Dealers put their own name on both shoulders of a robot arm, and this is what carries it; 800 are needed a year. It lies on a flat oval boss of a plastic cover, 58 x 30 mm, which has two pilot holes 34 mm apart on the long axis for 2.9 mm tapping screws with 5.5 mm heads. It bears no load, works indoors, and must come off without touching the cover's finish.

A flat piece that has to take a printed or engraved name needs no tool of its own. I cut it by laser from 2 mm aluminium 5052, tumble it to take off the burrs, and paint it.

The ellipse is 56 x 28 mm, 1 mm inside the boss all round, so a small error in the holes does not make it overhang. The two holes are 3.2 mm, which gives the 2.9 mm screws some play. Between the screw heads 28 mm remain for the name.

The part in build123d (millimetres):

```python
"""Oval plate."""

import functools
import math
from typing import NamedTuple
from build123d import *

SHOULDER_Z, UPPER_ARM, FOREARM_L, FOREARM_UP = 492, 370, 395, 20
LEAN, RISE, BEND = 28, 19, 11  # upper arm back from upright, forearm above level, wrist above the forearm
DRAFT = math.tan(math.radians(1.1))  # upright cast and moulded walls lean by this
LEAD_IN = 0.5
GASKET_GAP = 1
SHEET_T = 2
EAR_OUT = 97
OVAL_Z = 426
OVAL = (28, 14)
OVAL_OUT = 137
OVAL_PITCH = 34
GROOVE_W = 2


def seat(origin, z, x):
    return Location(Plane(origin, x_dir=x, z_dir=z))


X, Y, Z = Vector(1, 0, 0), Vector(0, 1, 0), Vector(0, 0, 1)
BASE = Location()
ARM = Pos(0, 0, SHOULDER_Z) * Rot(0, LEAN, 0)
ELBOW = ARM * Pos(0, 0, UPPER_ARM) * Rot(0, RISE - LEAN, 0)
FOREARM = ELBOW * Pos(-FOREARM_L, 0, FOREARM_UP)
WRIST = FOREARM * Rot(0, BEND, 0)
SIDES = (Location(), Rot(0, 0, 180))
DOME_AT = [side * seat((0, -EAR_OUT - GASKET_GAP, 0), -Y, X) for side in SIDES]
OVAL_AT = [at * Pos(0, OVAL_Z, OVAL_OUT - EAR_OUT - GASKET_GAP) for at in DOME_AT]


def tangents(circles):
    """For each circle: where the outline meets and leaves it, its heading as it arrives, and how far it turns there."""
    headings = [
        math.atan2(q[1] - p[1], q[0] - p[0]) - math.asin((q[2] - p[2]) / math.dist(p[:2], q[:2]))
        for p, q in zip(circles, [*circles[1:], circles[0]])]
    out = []
    for (a, b, r), before, after in zip(circles, [headings[-1], *headings], headings):
        turn = (after - before + math.pi) % math.tau - math.pi if r == 0 else (after - before) % math.tau if r > 0 else -(
            (before - after) % math.tau)
        out.append(([(a + r * math.sin(h), b - r * math.cos(h)) for h in (before, before + turn / 2, after)], before, turn))
    return out


def inset(circles, by, least=2):
    """The outline moved inward. Sharp corners stay sharp, and round ones keep the least radius."""
    out = []
    for (a, b, r), (_, heading, turn) in zip(circles, tangents(circles)):
        new = 0 if r == 0 else max(r - by, min(least, r)) if r > 0 else r - by
        shift = (new - r + by) / math.cos(turn / 2) if new != r - by else 0
        out.append((a - shift * math.sin(heading + turn / 2), b + shift * math.cos(heading + turn / 2), new))
    return out


def outline(circles):
    if len(circles) == 1:
        return Wire.make_circle(circles[0][2], Plane((*circles[0][:2], 0)))
    arcs = [points for points, _, _ in tangents(circles)]
    edges = []
    for circle, arc, following in zip(circles, arcs, [*arcs[1:], arcs[0]]):
        edges += [Edge.make_three_point_arc(*arc)] if circle[2] else []
        edges.append(Edge.make_line(arc[2], following[0]))
    return Wire(edges)


def prism(circles, axis, *levels, edge=0, parting=None, least=2):
    """A solid along X (outline in y, z), Y (x, z) or Z (x, y) through levels, each a place or (place, inset).
    parting: it is drafted from there. edge: the radius round its two ends."""
    levels = [level if isinstance(level, tuple) else (level, 0) for level in levels]
    if parting is not None:
        levels = sorted(levels + [(parting, levels[0][1])] * (levels[0][0] < parting < levels[-1][0]))
        levels = [(at, by + abs(at - parting) * DRAFT) for at, by in levels]
    plane, sign = (Plane.YZ, 1) if axis == X else (Plane.XZ, -1) if axis == Y else (Plane.XY, 1)
    wires = [
        plane.offset(sign * at)
        * outline(inset(circles, by, least) if len(circles) > 1 else [(*circles[0][:2], circles[0][2] - by)])
        for at, by in levels]
    straight = len(levels) == 2 and levels[0][1] == levels[1][1]
    solid = Solid.extrude(
        Face(wires[0]), axis * (levels[1][0] - levels[0][0])) if straight else Solid.make_loft(wires, ruled=True)
    ends = solid.faces().filter_by(Axis((0, 0, 0), axis))
    return solid.fillet(edge, [e for face in ends for e in face.edges()]) if edge else solid


def turned(*points):
    """A solid of revolution about Z from its section (radius, z)."""
    return Solid.revolve(Face(Wire.make_polygon([(r, 0, z) for r, z in points])), 360, Axis.Z)


def tube(inside, outside, z0, z1):
    return turned((inside / 2, z0), (outside / 2, z0), (outside / 2, z1), (inside / 2, z1))


PITCH = {3: 0.5, 4: 0.7, 5: 0.8, 6: 1, 8: 1.25, 10: 1.5, 12: 1.75}
CLEARANCE = {2.9: 3.2, 3: 3.4, 4: 4.5, 5: 5.5, 6: 6.6, 8: 9}
HEAD = {2.9: 5.5, 3: 5.5, 4: 7, 5: 8.5, 6: 10, 8: 13}


def ring(pcd, count, start=0):
    return [(pcd / 2 * math.cos(a), pcd / 2 * math.sin(a)) for a in (math.radians(start + 360 * k / count) for k in range(count))]


class Holes(NamedTuple):
    """Equal holes that open on the plane z = 0 of place, and go down from it.
    how: drill, tap, ream, mill (a round pocket), bore (a fit, with a lead-in), spot (a flat-bottomed drill),
    slot (from one point to the other), track (the same, anticlockwise round the origin) or groove (for an O-ring, d outside).
    cored: the size as cast. fine: the pitch of a fine thread. cutter: that of a track, which rounds its corners."""
    name: str
    place: Location
    points: list
    d: float
    depth: float
    how: str = "drill"
    through: bool = False
    cored: float = 0
    fine: float = 0
    cutter: float = 0

    @property
    def pitch(self):
        return self.fine or PITCH[self.d]

    def within(self, frame):
        return self._replace(place=frame.inverse() * self.place)

    @property
    def mouths(self):
        return [(self.place * Pos(*point)).position for point in self.points]

    @property
    def out(self):
        return self.place.z_axis.direction

    @property
    def drilled(self):
        """How deep the drill goes ahead of a tap or reamer in a blind hole."""
        return self.depth + (
            0 if self.through else 2 * self.pitch + 0.5 if self.how == "tap" else 1.5 if self.how == "ream" else 0)

    @property
    def arc(self):
        """The radius of a track, and the angles at which it starts and ends."""
        start, end = (math.degrees(math.atan2(b, a)) for a, b in self.points)
        return math.hypot(*self.points[0]), start, start + (end - start) % 360

    def solids(self):
        r, wall, point = self.d / 2, [], 0
        if self.how == "track":
            (radius, start, end), play = self.arc, r - self.cutter / 2
            inner, outer = ([ring(2 * (radius + by), 1, a)[0] for a in (start, (start + end) / 2, end)] for by in (-play, play))
            path = Wire([
                Edge.make_three_point_arc(*outer), Edge.make_line(outer[2], inner[2]), Edge.make_three_point_arc(*inner[::-1]),
                Edge.make_line(inner[0], outer[0])])
            return [Solid.extrude(Face(path.offset_2d(self.cutter / 2)), -Z * self.depth).moved(self.place)]
        if self.how == "groove":
            return [tube(self.d - 2 * GROOVE_W, self.d, -self.depth, 0).moved(self.place)]
        if self.how == "slot":
            return [prism([(*end, r) for end in self.points], Z, -self.depth, 0).moved(self.place)]
        if self.how in ("tap", "ream") and not self.through:
            pilot = r - (self.pitch / 2 if self.how == "tap" else 0.1)
            wall, point = [(pilot, -self.depth), (pilot, -self.drilled)], pilot * math.tan(math.radians(20))
        mouth = [(r + LEAD_IN, 0), (r, -LEAD_IN)] if self.how == "bore" else [(r, 0)]
        tool = turned((0, 0), *mouth, (r, -self.depth), *wall, (0, -self.drilled - point))
        return [tool.moved(self.place * Pos(*point)) for point in self.points]

    def threads(self):
        return [
            {"male": False, "d": self.d, "pitch": self.pitch, "from": list(p), "to": list(p - self.out * self.depth)}
            for p in self.mouths]


class Screws(NamedTuple):
    """Screws whose heads bear on the plane z = 0 of place. They pass through grip before their thread holds."""
    name: str
    place: Location
    points: list
    m: float
    length: float
    grip: float
    standard: str = "ISO4762"

    def clear(self, start=0, depth=None):
        return Holes(
            self.name, self.place * Pos(0, 0, -start), self.points, CLEARANCE[self.m], depth or self.grip - start, through=True)

    def sunk(self, depth, d=None, how="mill"):
        return Holes(self.name, self.place * Pos(0, 0, depth), self.points, d or math.ceil(HEAD[self.m] + 0.5), depth, how)

    def tapped(self, through=0):
        depth = through or math.ceil(self.length - self.grip + 1.5 * PITCH[self.m])
        return Holes(self.name, self.place * Pos(0, 0, -self.grip), self.points, self.m, depth, "tap", bool(through))

    def copies(self):
        return [self.place * Pos(*point) * make_screw(self.standard, self.m, self.length) for point in self.points]


OVAL_FIX = [
    Screws(f"{side} oval screw", at * Pos(0, 0, SHEET_T), ring(OVAL_PITCH, 2), 2.9, 9.5, SHEET_T, "TAPPING")
    for side, at in zip(("Near", "Far"), OVAL_AT)]


def corner(r, z, dr, dz, size=LEAD_IN):
    """A chamfered corner of a section, as two points: size away along dr, then size away along dz."""
    return [(r + dr * size, z), (r, z + dz * size)]


@functools.cache
def make_screw(standard, m, length):
    with BuildPart() as screw:
        shank = [(0, -length), *corner(m / 2, -length, -1, 1, 0.12 * m), (m / 2, 0)]
        if standard == "ISO4762":
            high, head = m, [(HEAD[m] / 2, 0), (HEAD[m] / 2, 0.9 * m), (0.45 * HEAD[m], m)]
        elif standard == "ISO7380":
            high, head = 0.55 * m, [(0.95 * m, 0), (0.95 * m, 0.08 * m), (0.86 * m, 0.22 * m), (0.39 * m, 0.55 * m)]
        elif standard == "TAPPING":
            high = 2.4
            head = [(HEAD[m] / 2, 0), (HEAD[m] / 2, 1.4), (1.8, 2.4)]
            shank = [(0, -length), (0.3, -length), (m / 2, 2.3 - length), (m / 2, 0)]
        else:
            high, head = 0, []
        add(turned(*shank, *head, (0, high)))
        with BuildSketch(Plane.XY.offset(high)):
            RegularPolygon(0.39 * m if standard == "ISO4762" else 0.26 * m, 6, major_radius=False)
        extrude(amount=-0.55 * m if standard == "ISO4762" else -0.35 * m, mode=Mode.SUBTRACT)
    return screw.part


FRAMES = {"base": BASE, "turret": BASE, "upper arm": ARM, "elbow": ELBOW, "forearm": FOREARM, "wrist": WRIST}


def way_point(body, place, point, heading):
    start, ahead = ((place * Pos(p)).position for p in (Vector(point), Vector(point) + Vector(heading).normalized()))
    return [body, list(start), list(ahead - start)]


def through(body, point, heading):
    return way_point(body, FRAMES[body], point, heading)


with BuildPart() as plate:
    with BuildSketch():
        Ellipse(*OVAL)
        with Locations(*OVAL_FIX[0].points):
            Circle(CLEARANCE[2.9] / 2, mode=Mode.SUBTRACT)
    extrude(amount=SHEET_T)

result = plate.part
```
